- Hand control of a gas heater's valve: pushed down 4.8 mm to light, turned through 230° for the heat.
- Datum: the top end of the valve's spindle, height 0, on its axis (mm).
- Spindle: knurled to 7.8 diameter over its top 10, with a flat 2.5 from the axis.
- It sits in a round well, 46 across at the rim and 45 at the floor. The rim is at height 6 and the floor at -17. Two screw heads stand 3 high on the floor, 16 from the axis.
- Those screws must stay reachable: the knob goes on and comes off by hand, without tools or fasteners.
- Turning torque is 0.3 N m; the push reaches about 27 N.
- Warm place on top of a gas heater, so the material must not feed a fire.
- 100,000 a year.

Fingers need something to hold above the rim, so a bar 41.6 mm long and 8.4 wide stands on a disc and ends 8 mm over it. At that length 0.3 N m takes only about 7 N at each end.

I mould it in flame-retardant glass-filled nylon, PA6-GF30 V0, parted at the skirt's edge. The bar is cored from below to outer walls of about 2 mm, to limit sinking, and the faces have draft. Two cross webs above the spindle's end stay 3 to 4 mm thick, so sink marks may show there on the bar's top and sides.

The skirt is 43.2 mm across. It clears the well by about 1 mm all round, and its lower edge still has 3.2 mm to the floor when pushed, which just clears the screw heads.

The D-shaped bore is 8.2 mm, free of the knurl. Two small ribs, opposite the flat and 5 mm long, reach 0.03 mm into it and press flat on flat. The bore's flat is also 0.05 mm tight at its inner end, which pushes the knob over and deepens the ribs' bite to as much as 0.065 mm. The flat carries the torque, and the ribs merely hold the knob on. The force to fit it is to be tested.

CAD program (CadQuery, mm):

```python
"""Knob. Height 0 is the top of its disc, 2 mm above the spindle's end; KNOB_TOP and KNOB_DISC are heights above the ground."""

import math

import cadquery as cq

WALL = 2
KNOB_TOP = 735
KNOB_DISC = 723
SPINDLE_D = 8
SPINDLE_FLAT = (2.5, 10)
KNURL_D = 7.8

KNOB_SKIRT = 11
KNOB_BORE, CRUSH_BITE, CRUSH_L = SPINDLE_D + 0.2, 0.03, 5  # the bore clears the knurl's crests; only two ribs and the flat bite

high = KNOB_TOP - KNOB_DISC

knob = (
    cq.Workplane("XZ")
    .polyline([
        (0, 0), (21.3, 0), (21.6, -KNOB_SKIRT), (19.9, -KNOB_SKIRT),
        (19.6, -WALL), (6.2, -WALL), (6, -KNOB_SKIRT), (0, -KNOB_SKIRT),
    ])
    .close()
    .revolve(360, (0, 0, 0), (0, 1, 0))
)

grip = (
    cq.Workplane("XY")
    .placeSketch(cq.Sketch().rect(8.4, 41.6).vertices().fillet(1.5))
    .extrude(high, taper=1.5)
    .faces(">Z")
    .edges()
    .fillet(0.8)
)
knob = knob.union(grip)

# the grip is cored from below
core_profile = (
    cq.Sketch()
    .rect(4.4, 37.4)
    .vertices()
    .fillet(1)
    .reset()
    .circle(6.2, mode="s")
    .rect(4.4, 6)
)
core = (
    cq.Workplane("XY", origin=(0, 0, -WALL))
    .placeSketch(core_profile)
    .extrude(high, taper=1.5)
)
knob = knob.cut(core)

# for the flatted spindle
draft = KNOB_SKIRT * math.tan(math.radians(0.5))
r1, x1 = KNOB_BORE / 2, SPINDLE_FLAT[0] - 0.05
r2, x2 = r1 + draft, x1 + draft
y1, y2 = math.sqrt(r1**2 - x1**2), math.sqrt(r2**2 - x2**2)
bore = (
    cq.Workplane("XY", origin=(0, 0, -WALL))
    .moveTo(x1, y1)
    .threePointArc((-r1, 0), (x1, -y1))
    .close()
    .workplane(offset=-KNOB_SKIRT)
    .moveTo(x2, y2)
    .threePointArc((-r2, 0), (x2, -y2))
    .close()
    .loft(ruled=True)
)
knob = knob.cut(bore)

# crush ribs press flat on flat
tip = KNURL_D / 2 - CRUSH_BITE
rib = (
    cq.Workplane("XY", origin=(0, 0, -WALL))
    .polyline([(tip, 0), (tip + 0.5, -0.5), (tip + 0.5, 0.5)])
    .close()
    .extrude(-CRUSH_L)
)
for angle in (135, 225):
    knob = knob.union(rib.rotate((0, 0, 0), (0, 0, 1), angle))

result = knob
```
